- Keeps a plug-in pressure gauge in its socket, and is pulled out by hand to change the gauge.
- Datum: the gauge stem's axis, in the plane of the socket's two slots. The clip is pushed on toward -x; z is up.
- Socket: brass, 22 mm outside, 17 mm bore. The slots are 2 mm wide, run right across in x, and are open from 5.5 mm above and below the axis outward.
- Stem: 16.9 mm across, with a groove 1.6 mm wide down to 14 mm diameter.
- Thrust along the stem: 90 N at test pressure.
- The gauge's case begins 13 mm from this plane.
- Must not shake out. Damp boiler room, some hot drips.
- 100,000 a year.

A U of 1.5 mm wire fits both the slots and the stem's groove. Its legs lie 7.75 mm either side of the axis, so they touch the groove's floor and reach into the socket's wall. Each leg crosses from stem to wall twice: 90 N over four sections of 1.77 mm² is 13 MPa in shear.

Past the middle, each leg follows the stem round for 28° and so grips behind it. The tips then flare outward, which spreads the legs as the clip is pushed on.

The back stands 17.5 mm from the axis. That leaves nearly 6 mm between wire and socket, enough to hook a tool behind it.

Stainless spring steel 301 springs back and resists rust. The clip is bent on a wire former, with its legs a little closer than they sit. The bends have an inside radius of 2.45 mm, over 1.5 times the wire.

CAD program (FreeCAD, mm):

```python
"""Gauge clip, drawn lying flat: y here is up in the product, and z points along the stem into the socket."""

import math

import FreeCAD as App
import Part
from FreeCAD import Vector

CLIP_WIRE, CLIP_HALF, CLIP_BACK, CLIP_R = 1.5, 7.75, 17.5, 3.2
CLIP_WRAP, CLIP_FLARE, CLIP_TIP = 28, 55, 3


def direction(angle):
    """Unit vector in the XY plane at an angle in radians from x."""
    return Vector(math.cos(angle), math.sin(angle), 0)


def clip_leg():
    """Half of the clip's centre line, from the middle of its back to one tip, round the axis of the gauge's stem."""
    wrap = math.radians(90 + CLIP_WRAP)
    flare = math.radians(180 + CLIP_WRAP - CLIP_FLARE)

    back = Vector(CLIP_BACK, 0, 0)
    corner_start = Vector(CLIP_BACK, CLIP_HALF - CLIP_R, 0)
    corner_center = Vector(CLIP_BACK - CLIP_R, CLIP_HALF - CLIP_R, 0)
    corner_mid = corner_center + direction(math.radians(45)) * CLIP_R
    corner_end = Vector(CLIP_BACK - CLIP_R, CLIP_HALF, 0)

    wrap_start = Vector(0, CLIP_HALF, 0)
    wrap_mid = direction(math.radians(90 + CLIP_WRAP / 2)) * CLIP_HALF
    wrap_end = direction(wrap) * CLIP_HALF

    flare_center = direction(wrap) * (CLIP_HALF + CLIP_R)
    flare_mid = flare_center + direction((wrap + flare + 1.5 * math.pi) / 2) * CLIP_R
    flare_end = flare_center + direction(flare + math.pi / 2) * CLIP_R
    tip = flare_end + direction(flare) * CLIP_TIP

    return Part.Wire([
        Part.LineSegment(back, corner_start).toShape(),
        Part.Arc(corner_start, corner_mid, corner_end).toShape(),
        Part.LineSegment(corner_end, wrap_start).toShape(),
        Part.Arc(wrap_start, wrap_mid, wrap_end).toShape(),
        Part.Arc(wrap_end, flare_mid, flare_end).toShape(),
        Part.LineSegment(flare_end, tip).toShape(),
    ])


profile = Part.Wire([Part.makeCircle(CLIP_WIRE / 2, Vector(CLIP_BACK, 0, 0), Vector(0, 1, 0))])
half = clip_leg().makePipeShell([profile], True, False)
clip = half.fuse(half.mirror(Vector(0, 0, 0), Vector(0, 1, 0))).removeSplitter()

result = clip
Part.show(result)
```
